Two balls, one sleeve: together they hold the wheels of a toy rover's axle apart. The sleeve closes round the balls from two halves, and this part is one half. Yearly need: 400,000.

Datum: the sleeve's middle, Z along its axis.

- Balls: 12.0 mm across, ABS, centres at Z = ±13 mm, on necks 7.2 mm across.
- Each ball's foot is 16 mm across. Its back starts to rise 8.6 mm from the ball's centre, and its face is 11 mm from it.
- A free ball tilts by 20° every way.
- A ball should move at about 20 N mm, well before the magnets under its foot peel off at 72 N mm.
- The balls must stay in under a 90 N pull, for good.
- Indoor toy, turned and twisted by children.

Friction has to hold the pose, so each ball needs a spring, and acetal makes one as part of the moulding. A leaf 7 mm wide and 1.8 mm thick presses its ball through a small pad that stands 0.4 mm into the ball's room. A leaf of 1.5 mm would do for a new link: at an estimated 7 N on the leaf and 7 N opposite, with friction of 0.25, the ball would turn at 14 × 6 × 0.25 = 21 N mm.

But acetal that is kept bent loses about half its force within a year, so that ball would come down to some 10 N mm and miss the 20. With 1.8 mm, the leaf presses at about 7 × 1.2³ = 12 N when new. The ball starts at about 21 × 1.2³ = 36 N mm, half of what peels the magnets off, and settles near 18, within a tenth of the 20. The sleeve's wall is 1.8 mm thick too, since a thinner one would give at the leaf's root.

Each half has a leaf over one ball and an open port over the other. Turned over, the same moulding is the second half, so every ball gets both.

The sleeve is 17.4 mm across and 35.1 mm long. Its mouths close to 10.2 mm, 1.8 mm narrower than the balls, and flare by 20° to clear the tilted necks. The sockets have 0.2 mm of play.

Along each edge, a tongue on one end and a groove on the other form the welded seam. The tongue is 0.15 mm oversize on each side, which melts as a shear joint.

CAD program (build123d, mm):

```python
"""Link shell. Half a sleeve, with the port over one ball and the leaf over the other. The weld face is y = 0."""

import math
from build123d import *

TONGUE_PLAY, FLASH_TRAP = 0.1, 0.15  # the gap at each end of a seam tongue, and how much narrower than its groove the tip is on each side
SHEAR = 0.15
LEAD_IN = 0.3
DRAFT = 1.0
BALL_D = 12.0
BALL_AT = 11.0
BALL_TILT = 20
LINK = 48.0  # from face to face
SLEEVE_D, SLEEVE_EDGE, SLEEVE_WALL = 17.4, 2.0, 1.8  # the leaf is as thick as the wall: at 1.5 it would soon hold the ball too loosely
SLEEVE_MOUTH, SLEEVE_LIP = 10.2, 1.2  # a closed ring, 1.8 narrower than the ball
SOCKET_D, SOCKET_AT = BALL_D + 0.2, LINK / 2 - BALL_AT
SLEEVE_END = SOCKET_AT + math.sqrt(SOCKET_D**2 - SLEEVE_MOUTH**2) / 2 + SLEEVE_LIP
SEAT_AT, SEAT_RIB = 2.4, 1.4  # the ball lies between that ring and a rib, which begin so far from its centre
PORT_W, PORT_L = 7.0, 9.0  # the ball shows through it
LEAF_W, LEAF_L, LEAF_PAD, LEAF_GAP = 7.0, 9.0, 2.8, 1.0  # opposite the port, it presses the ball into its seat
LEAF_PRESS = 0.4  # about 12 N when new, 6 N after a year: the ball moves at 36 N mm, later 18, before its foot peels off
SEAM_W, SEAM_H, SEAM_WELD, SEAM_SHORT = 1.0, 1.5, 1.0, 1.5  # tongue and groove: a shear joint along both sides, out to the rings
TOP = (Align.CENTER, Align.CENTER, Align.MAX)


def sleeve_room():
    """The inside of a shell: a mouth, a seat and a rib at each end, and the room under the leaf."""
    throat, back = SLEEVE_END - SLEEVE_LIP, SOCKET_AT - SEAT_AT
    mouth, wall = SLEEVE_MOUTH / 2, SLEEVE_D / 2 - SLEEVE_WALL
    with BuildPart() as room:
        with BuildSketch(Plane.XZ):
            Polygon((0, 0), (wall, 0), (wall, back - SEAT_RIB - 0.1), (mouth, back - SEAT_RIB), (mouth, back), (wall, back + 0.1),
                    (wall, SOCKET_AT + SEAT_AT), (mouth, SOCKET_AT + SEAT_AT + 0.1), (mouth, throat),
                    (mouth + SLEEVE_LIP * math.tan(math.radians(BALL_TILT)), SLEEVE_END), (0, SLEEVE_END), align=None)
            mirror(about=Plane.XZ)
        revolve(axis=Axis.Z)
        with BuildSketch(Plane.XY.offset(-SOCKET_AT)):
            Circle(wall)
            Rectangle(LEAF_W + 2 * LEAF_GAP, wall, align=(Align.CENTER, Align.MIN), mode=Mode.INTERSECT)
        extrude(amount=LEAF_L)
        with BuildSketch(Plane.XZ):  # the wall thickens toward the seams
            Rectangle(SOCKET_D + 0.1, 3 * SLEEVE_END)
        extrude(amount=SLEEVE_D, dir=(0, 1, 0), taper=DRAFT, mode=Mode.INTERSECT)
        with Locations((0, 0, SOCKET_AT), (0, 0, -SOCKET_AT)):
            Sphere(SOCKET_D / 2)
    return room.part


seam, run, side = (SOCKET_D + SLEEVE_D) / 4, SLEEVE_END - SEAM_SHORT, SEAM_W / 2 + SHEAR
with BuildPart() as shell:
    Cylinder(SLEEVE_D / 2, 2 * SLEEVE_END)
    fillet(shell.edges().filter_by(GeomType.CIRCLE), SLEEVE_EDGE)
    with BuildSketch(Plane.XZ):
        Rectangle(2 * SLEEVE_D, 2 * SLEEVE_END)
    extrude(amount=SLEEVE_D, dir=(0, 1, 0), taper=DRAFT, mode=Mode.INTERSECT)
    add(sleeve_room(), mode=Mode.SUBTRACT)
    with BuildSketch(Plane.XZ):
        with Locations((0, SOCKET_AT + SEAT_AT - 0.2 - PORT_L / 2)):
            RectangleRounded(PORT_W, PORT_L, PORT_W / 3)
    extrude(amount=SLEEVE_D, dir=(0, 1, 0), taper=-DRAFT, mode=Mode.SUBTRACT)
    with BuildSketch(Plane.XZ), Locations((0, LEAF_L - SOCKET_AT)):
        length, root = LEAF_L + LEAF_PAD / 2, (Align.CENTER, Align.MAX)
        Rectangle(LEAF_W + 2 * LEAF_GAP, length + LEAF_GAP, align=root)
        Rectangle(LEAF_W, length, align=root, mode=Mode.SUBTRACT)
    extrude(amount=SLEEVE_D, dir=(0, 1, 0), mode=Mode.SUBTRACT)
    with Locations(Plane.XZ.offset(LEAF_PRESS - BALL_D / 2) * Pos(0, -SOCKET_AT)):
        Cylinder(LEAF_PAD / 2 - 0.1, (SLEEVE_D - BALL_D - SLEEVE_WALL) / 2 + LEAF_PRESS, align=TOP)
    with BuildSketch(Plane.XZ):
        with Locations((seam, -run / 2), (-seam, -run / 2)):
            Rectangle(SEAM_W, run)
    extrude(amount=SEAM_H + LEAD_IN, dir=(0, 1, 0), mode=Mode.SUBTRACT)  # its floor traps the flash
    with BuildSketch(Plane.XY.offset(TONGUE_PLAY)):
        with Locations((seam, 0), (-seam, 0)):
            Polygon((side, 0), (-side, 0), (-side, -SEAM_WELD), (FLASH_TRAP - SEAM_W / 2, -SEAM_H), (SEAM_W / 2 - FLASH_TRAP, -SEAM_H), (side, -SEAM_WELD), align=None)
    extrude(amount=run - 2 * TONGUE_PLAY, dir=(0, 0, 1))

result = shell.part
```
